- One of two upright plates, 76 apart, that form a support leg of a pallet stacker. The truck has two legs: 480 plates a year.
- Datum: rear face of the front plate of the chassis cross beam, and the floor.
- The beam holds the plate's front end from 30 to 385 high.
- A pivot pin of 20 mm passes through 835 back and 42.5 high. Two M6 screws, 18 before and behind it, hold its head.
- Load: 3.75 kN upward at the pin.
- The pin carries a rocker with two 85 mm rollers, 60 before and behind it. They reach 938 back.
- A 6 mm cover lies between the plates. Over the rocker its underside is at 118, and its edges need a 6 mm land for welds.
- Floor clearance: at least 15. Dry concrete floor.

The leg is a cantilever, deep at the beam and low over the rollers. A laser-cut plate follows that shape at no extra cost. I use S355, 12 mm thick.

Cover and weld land put the low part's top edge at 118 + 6 + 6 = 130. From 335 back the plate is 100 deep, and the pin is 500 farther on. There it sees 3.75 kN x 500 mm / 20,000 mm³ = 94 MPa, before the cover helps. Toward the beam the top edge climbs to 385, faster than the moment grows. A 40 mm radius eases the inner corner.

The lower edge drops from 30 to 18 beside the rollers, and the plate ends 955 back, behind the rear one.

The pin must pass squarely through both plates, so its holes are drilled and reamed in line after welding.

CAD program (CadQuery, mm):

```python
"""Leg plate. y runs back, with the datum face of the beam at y = 465; z is the height above the floor."""

import cadquery as cq

FRAME_Z = 30
RIG_Y = 450
RIG_TOP = 385
RIG_T = 15
LEG_T = 12
LEG_SOLE = 18
LEG_TOP = 130
LEG_END = 1420
LEG_KNEE = (560, 800)
ROLLER_D = 85
ROLLER_PITCH = 120
AXLE_D = 20
BOGIE_Y = 1300
PIVOT_SCREWS = [(-18, 0), (18, 0)]

root, low, rise = RIG_Y + RIG_T, LEG_SOLE, BOGIE_Y - ROLLER_PITCH

plate = (
    cq.Workplane("YZ")
    .polyline(
        [
            (root, FRAME_Z),
            (rise - 40, FRAME_Z),
            (rise, low),
            (LEG_END, low),
            (LEG_END, LEG_TOP),
            (LEG_KNEE[1], LEG_TOP),
            (LEG_KNEE[0], RIG_TOP),
            (root, RIG_TOP),
        ]
    )
    .close()
    .extrude(LEG_T / 2, both=True)
    .edges(cq.selectors.NearestToPointSelector((0, LEG_KNEE[1], LEG_TOP)))
    .fillet(40)
    .edges(cq.selectors.NearestToPointSelector((0, LEG_KNEE[0], RIG_TOP)))
    .fillet(20)
)

bores = (
    cq.Workplane("YZ", origin=(0, BOGIE_Y, ROLLER_D / 2))
    .circle(AXLE_D / 2)
    .pushPoints(PIVOT_SCREWS)
    .circle(6 / 2)
    .extrude(LEG_T, both=True)
)

result = plate.cut(bores)
```
